- Sits inside the silicone cuff of two air-driven fingers and pulls it against a metal seat, airtight.
- Datum: outer end of the flat seat; x outward, z up, seat at z = 0.
- Seat: a pocket 19.5 x 5 mm (long way in y), 0.8 mm deep, centred at x = -5. An M3 screw comes down its middle to z = -3.9. Air arrives at y = ±6.5.
- The cuff's rim, 2.0 mm with its lip, must end up 1.6 mm thick whatever the screw's torque.
- Outboard, the seat's body offers two stops at x = 5.5, y = ±8.5, z = 5.5, for 1.5 mm pins 10 mm long.
- A cloth strip per finger bonds to a flat edge at x = -10.5.
- Gripping tips it outward with 0.5 N m at peak.
- Room in the cuff: x = -10.5 to 8, 29 mm wide, down to z = -7.
- Quantity: 1,000 a year.

Torque on a screw is a poor gauge for rubber, so this piece has a hard stop. Its pilot stands 2.4 mm above the plate: 0.8 mm fills the pocket, and the other 1.6 mm is the rim's final thickness.

The pilot has 0.15 mm of play in the pocket and also holds the air holes and the M3 thread, which has 4.7 mm of screw in it.

One screw cannot stop the plate from tipping, so two spring pins are pressed 2.9 mm into its back. With a lever of 10.5 mm they share 0.5 / 0.0105 = 48 N. Across the line of holes the plate keeps about 16 mm of its 24 mm width. At 4 mm thick that bends at 12 MPa, easy for 6061-T6.

The front edge stays straight for the strips, and the back corners are rounded to 3 mm. It is milled from flat bar and tumbled so that no edge cuts the silicone.

CAD program (build123d, mm):

```python
"""Root clamp."""

from build123d import *

EDGE = 0.3  # broken edges
AIR_D = 2.5  # air drillings
SOCKET_Y = 6.5
CLAMP_X = -5
CLAMP_HOLES = [(-SOCKET_Y, AIR_D), (0, 3), (SOCKET_Y, AIR_D)]  # air to each finger, and the tension screw's thread
POCKET_W, POCKET_L, POCKET_DEEP, PILOT_PLAY = 5, 19.5, 0.8, 0.15
CLAMP_BACK, CLAMP_L, CLAMP_T, CLAMP_R = 7.1, 24, 4, 3  # the plate runs from the strips' flat edge to just short of the cuff's back
RIM_T = 1.6
STAY_D = 1.5
STAY_L = 10
NOTCH_TOP = 5.5
STAY_X, STAY_Y = 5.5, 8.5
STAYS = [(STAY_X, -STAY_Y), (STAY_X, STAY_Y)]
SOLE_X = -10.5
DOWN = (0, 0, -1)


def turned(outline):
    """A solid of revolution about z from (radius, z) corners."""
    with BuildPart() as part:
        with BuildSketch(Plane.XZ):
            Polygon(*outline, align=None)
        revolve(axis=Axis.Z)
    return part.part


def hole(at, way, d, depth, lead=0.0, tip=0.0):
    """Cuts a hole from a point along a direction, with a lead-in chamfer and a drill point."""
    mouth = [(d / 2 + lead, 0), (d / 2, lead)] if lead else [(d / 2, 0)]
    add(Plane(at, z_dir=way) * turned([(0, 0), *mouth, (d / 2, depth), (0, depth + tip)]), mode=Mode.SUBTRACT)


def clamp_outline():
    with BuildSketch() as plate:
        with Locations((SOLE_X, 0)):
            Rectangle(CLAMP_BACK - SOLE_X, CLAMP_L, align=(Align.MIN, Align.CENTER))
        fillet(plate.vertices().group_by(Axis.X)[-1], CLAMP_R)
    return plate.sketch


def pilot_outline(grow=0):
    """The root clamp's pilot, or a line at that distance round it."""
    with BuildSketch() as pilot:
        with Locations((CLAMP_X, 0)):
            SlotOverall(POCKET_L - PILOT_PLAY + 2 * grow, POCKET_W - PILOT_PLAY + 2 * grow, rotation=90)
    return pilot.sketch


def clamp_blank():
    """The root clamp without its holes. Its pilot bottoms in the seat's pocket and so limits the squeeze of the rim."""
    with BuildPart() as blank:
        with BuildSketch(Plane.XY.offset(-RIM_T)):
            add(clamp_outline())
        extrude(amount=-CLAMP_T)
        with BuildSketch(Plane.XY.offset(-RIM_T)):
            add(pilot_outline())
        extrude(amount=RIM_T + POCKET_DEEP)
        chamfer(blank.edges().group_by(Axis.Z)[-1], EDGE)
    return blank.part


with BuildPart() as clamp:
    add(clamp_blank())
    for y, d in CLAMP_HOLES:
        hole((CLAMP_X, y, POCKET_DEEP), DOWN, d, POCKET_DEEP + RIM_T + CLAMP_T)
    for x, y in STAYS:
        hole((x, y, -RIM_T), DOWN, STAY_D, STAY_L - NOTCH_TOP - RIM_T)

result = clamp.part
```
